This is the rear cross-member that the upright of a squat machine stands on. Heights are from the floor and distances from the machine's middle. The upright's foot rests on its top face, at 120 mm. A tube bolts to its front face with two M12 bolts at 55 mm either side, height 95, each inside a 20 mm spacer that passes through the member. A rear leg joins the back face at the middle. At 430 mm either side a brace saddle, 76 mm wide inside and 50 mm deep, drops over it, with an M12 cross bolt at height 95. It ends on two round foot plates centred 608 mm out, whose tops are at 7.5 mm. Expect about 3 kN down at the middle. Indoors, sometimes damp. 1,500 a year.

The saddles settle a section 75 mm wide and 50 deep. I use one length of S355 tube with its ends bent down, so no leg has to be welded on at either end. Each end turns 60 degrees at a 150 mm radius, three times the depth, and is trimmed flat to sit on its foot plate. The bends start 468 mm out, which leaves 31 mm between them and the edge of the brace holes.

With a 2 mm wall, 1.5 kN at each foot, 608 mm out, bends the middle to about 115 MPa even if the braces give no help. All holes run front to back at mid-height, where bending stress is least. The inner pair is 20.2 mm to take the spacers, the outer pair 13.5 mm for bare M12 bolts. It is powder coated after welding.

CAD program (CadQuery, mm):

```python
"""Rear base."""

from math import cos, radians, sin
import cadquery as cq

WIDE, DEEP, CORNER = 75, 50, 5  # tube 75 x 50, outside corner radius 5
WALL = 2
PLATE = 5
BEND_R = 150
M12_HOLE = 13.5
SLIP = 0.2
SPACER_D = 20
SIDES = (-1, 1)  # right, left
BASE_Z = 95
REAR_RUN = 468
SIDE_Y = 430  # where the side braces stand
FOOT_BEND = 60
FOOT_TAIL = 30
SOLE = 2.5
FOOT_Z = SOLE + PLATE
JOINT_Y = 55
REAR_HOLES = {JOINT_Y: SPACER_D + SLIP, SIDE_Y: M12_HOLE}


def polar(point, length, angle):
    return (point[0] + length * cos(radians(angle)), point[1] + length * sin(radians(angle)))


BEND_X = BEND_R * sin(radians(FOOT_BEND))
BEND_Z = BEND_R * (1 - cos(radians(FOOT_BEND)))
FOOT_START = polar((-REAR_RUN - BEND_X, BASE_Z - BEND_Z), -FOOT_TAIL, FOOT_BEND)


def rounded(w, h, r):
    return cq.Sketch().rect(w, h).vertices().fillet(r).reset()


def box_tube(w, h, wall):
    return rounded(w, h, CORNER).face(rounded(w - 2 * wall, h - 2 * wall, CORNER - wall), mode="s")


path = (
    cq.Workplane("XZ")
    .moveTo(*FOOT_START)
    .polarLine(FOOT_TAIL, FOOT_BEND)
    .tangentArcPoint((BEND_X, BEND_Z))
    .hLine(2 * REAR_RUN)
    .tangentArcPoint((BEND_X, -BEND_Z))
    .polarLine(FOOT_TAIL, -FOOT_BEND)
)

section_plane = cq.Plane(
    origin=(FOOT_START[0], 0, FOOT_START[1]),
    xDir=(0, 1, 0),
    normal=(cos(radians(FOOT_BEND)), 0, sin(radians(FOOT_BEND))),
)
base = cq.Workplane(section_plane).placeSketch(box_tube(WIDE, DEEP, WALL)).sweep(path)

# feet cut level
base = base.cut(
    cq.Workplane("XY", origin=(0, 0, FOOT_Z)).rect(3 * REAR_RUN, 2 * WIDE).extrude(-BEND_R)
)

for y, d in REAR_HOLES.items():
    base = base.cut(
        cq.Workplane("XZ")
        .pushPoints([(s * y, BASE_Z) for s in SIDES])
        .circle(d / 2)
        .extrude(WIDE, both=True)
    )

result = base
```
